A spraying drone's frame has two flat decks, 60 mm apart. On each side, a short beam between the clamps of the front and rear arms holds them at that distance.

- Datum: the front deck screw, 12 mm inboard of the beam's outer face. A second M4 deck screw lies 38 mm behind it. Both decks have the same pair.
- On the outer face, heights from mid-height: a fairing on two M4 screws, 57 and 71 mm behind the datum and 17 mm up; a bow handle on two M4 screws, 16 mm behind, 20 mm up and down.
- The clamps' sides cross the outer face 53 mm ahead and 84 mm behind the datum. They run inboard toward each other, at 55 degrees (front) and 35 degrees (rear) to the beam.
- Up to 240 N of rotor thrust passes between the decks.
- Spray and wash water; 6,000 a year, for left and right.

Two decks and an outer face to screw to call for a channel: its flanges meet the decks, and its back takes fairing and handle. I saw it from 60 x 22 x 2.5 mm 6063-T6 channel, drill it in a jig and anodise it against the spray. The section is no stock size, so besides the jig it needs an extrusion die of its own.

The back is 132 mm long, which leaves 2.5 mm to the front clamp and 1.1 mm to the rear one, still more than the play of the screws that hold beam and clamps to the decks. The ends are mitred parallel to the arms, at 55 and 35 degrees, so the flanges keep clear of the converging clamps.

The load is slight. The deck screws pull on the flanges 10.75 mm from the middle of the web, so 240 N bends the corner with 2.6 N m. Spread over some 60 mm of 2.5 mm wall, that is 41 MPa, a quarter of the alloy's yield of 170 MPa. The wall mainly has to hold clinched nuts, in 5.4 mm holes for the deck and fairing screws. The handle's screws pass through 4.5 mm holes.

The rear fairing nut is why the back runs closer to the rear clamp. An M4 clinch nut needs 6.9 mm from its centre to the edge, or the edge bulges and the nut holds poorly, and the mitre makes the back 3.6 mm shorter on the inside. Ending 2 mm sooner, the back would leave the nut only 5.4 mm there; now it has 7.4 mm, and the fairing's screws stay at 57 and 71 mm.

Every hole in the back has a twin mirrored about mid-height. Rolled over, the same beam fits the other side, so there is one part to stock.

The part in OpenSCAD (millimetres):

```openscad
// Side beam. The front is toward -x, and +y points inboard from the outer face; the datum, the front deck screw, stands at x = -188, y = 12.
// The beam's mid-height is z = 0, but the heights listed for the holes in its back count from the ground, where mid-height is ARM_Z.

$fn = 96;
eps = 0.01;

ARM_Z = 290;
FRONT_SWEEP = 55;  // of the arms, from the centre line
REAR_SWEEP = 35;
FAIRING_SCREWS = [[-131, 307], [-117, 307]];
BEAM_H = 60;
BEAM_W = 22;
BEAM_T = 2.5;
BEAM_X = [-238, -106];  // the rear end leaves the fairing nut 7.4 to the mitre's inner edge
BEAM_SCREWS = [-188, -150];
FLANGE_HOLE = 12;
BAIL_X = -172;
BAIL_SPAN = 40;
CLEAR = 4.5;  // for a 4 mm screw
CLINCH_HOLE = 5.4;  // for a 4 mm nut
BEAM_WEB = [[CLINCH_HOLE, FAIRING_SCREWS], [CLEAR, [[BAIL_X, ARM_Z + BAIL_SPAN / 2]]]];

// What a wall of this height moves in by its angle.
function lean(height, angle) = abs(height) * tan(angle);

// A beam along x with mitred ends: its back lies on y = 0 and its flanges point to +y.
module channel(x0, x1) {
    difference() {
        linear_extrude(BEAM_H, center = true)
            polygon([
                [x0, 0],
                [x1, 0],
                [x1 - lean(BEAM_W, 90 - REAR_SWEEP), BEAM_W],
                [x0 + lean(BEAM_W, 90 - FRONT_SWEEP), BEAM_W]
            ]);
        translate([x0 - eps, BEAM_T, BEAM_T - BEAM_H / 2])
            cube([x1 - x0 + 2 * eps, BEAM_W - BEAM_T + eps, BEAM_H - 2 * BEAM_T]);
    }
}

// A beam serves on either side, so each hole in its back has its twin.
module web_holes(d, holes) {
    for (p = holes, way = [-1, 1])
        translate([p[0], -eps, way * (p[1] - ARM_Z)])
            rotate([-90, 0, 0])
                cylinder(d = d, h = BEAM_T + 2 * eps);
}

module side_beam() {
    difference() {
        channel(BEAM_X[0], BEAM_X[1]);
        for (x = BEAM_SCREWS)
            translate([x, FLANGE_HOLE, 0])
                cylinder(d = CLINCH_HOLE, h = 2 * BEAM_H, center = true);
        for (web = BEAM_WEB)
            web_holes(web[0], web[1]);
    }
}

side_beam();
```
